A robot's front hood, a 3 mm PC-ABS moulding of about half a kilo, rests on two upright posts, and we need the piece that joins the hood's underside to each post. Take the centre of the post's top face as datum: the post is a hexagon 7 mm across flats with a 3.5 mm thread-forming stud standing 8 mm up from it, and the hood's underside is 10.9 mm above, rising towards the rear at 5.3°, while its flat part ends 4.3 mm outboard, where a 6 mm inside corner begins. It lives indoors under the hood, carries half the hood's weight plus handling when the hood is lifted off for service, and 200 are needed a year.

The piece fills a sloping gap of about 11 mm and gives the stud something to bite. Sintered PA12 suits it: the slope costs nothing to print, and nylon takes a thread-forming stud well.

The flat roof ends 4.3 mm outboard of the stud, so the foot is 8 mm wide and stays off the inside corner. It makes up its bonding area in length: 30 mm fore and aft, so nearly 240 mm² of glue face. Its top follows the roof with 0.05 mm left for adhesive, which leaves it about 9.5 mm high at the front and 12.3 mm at the rear.

The hole is 2.8 mm across for the 3.5 mm stud, with 2.6 mm of nylon on either side. It is 9 mm deep, so the stud's tip has 1 mm to spare and the post's shoulder seats before the stud bottoms.

The part in FreeCAD (millimetres):

```python
"""Hood foot."""

import FreeCAD as App
import Part
from FreeCAD import Vector

BOND = 0.05
HOOD_WALL = 3
HOOD_Y = -333
DECK_Z = 254
DECK_FRONT = -85
POST_PILOT = 2.8
CHASSIS_Z = 150
CHASSIS_T = 10
CHASSIS_TOP = CHASSIS_Z + CHASSIS_T
STUD_L = 8
HOOD_POSTS = [(146, -190), (-146, -190)]
HOOD_POST = 70
Z = Vector(0, 0, 1)


def hood_height(y, inset=0):
    """Height of the hood's sloping top at y, between its front face and the deck."""
    i = inset
    y0, z0 = HOOD_Y + i, 231 - i
    y1, z1 = DECK_FRONT + 4, DECK_Z - i
    return z0 + (y - y0) * (z1 - z0) / (y1 - y0)


def make_hood_foot():
    """Bonded under the hood, whose mould cannot draw an upright boss.
    The centre of the post's top face is at (0, -190, 230); z is up, and the front is towards -y."""
    y, tip = HOOD_POSTS[0][1], CHASSIS_TOP + HOOD_POST
    front, rear = y - 15, y + 15
    inset = HOOD_WALL + BOND
    profile = Part.makePolygon([
        Vector(-4, front, tip),
        Vector(-4, rear, tip),
        Vector(-4, rear, hood_height(rear, inset)),
        Vector(-4, front, hood_height(front, inset)),
        Vector(-4, front, tip),
    ])
    foot = Part.Face(profile).extrude(Vector(8, 0, 0))
    upright = [e for e in foot.Edges if abs(e.tangentAt(e.FirstParameter).z) > 0.99]
    foot = foot.makeFillet(3, upright)
    return foot.cut(Part.makeCylinder(POST_PILOT / 2, STUD_L + 1, Vector(0, y, tip), Z))


result = make_hood_foot()
Part.show(result)
```
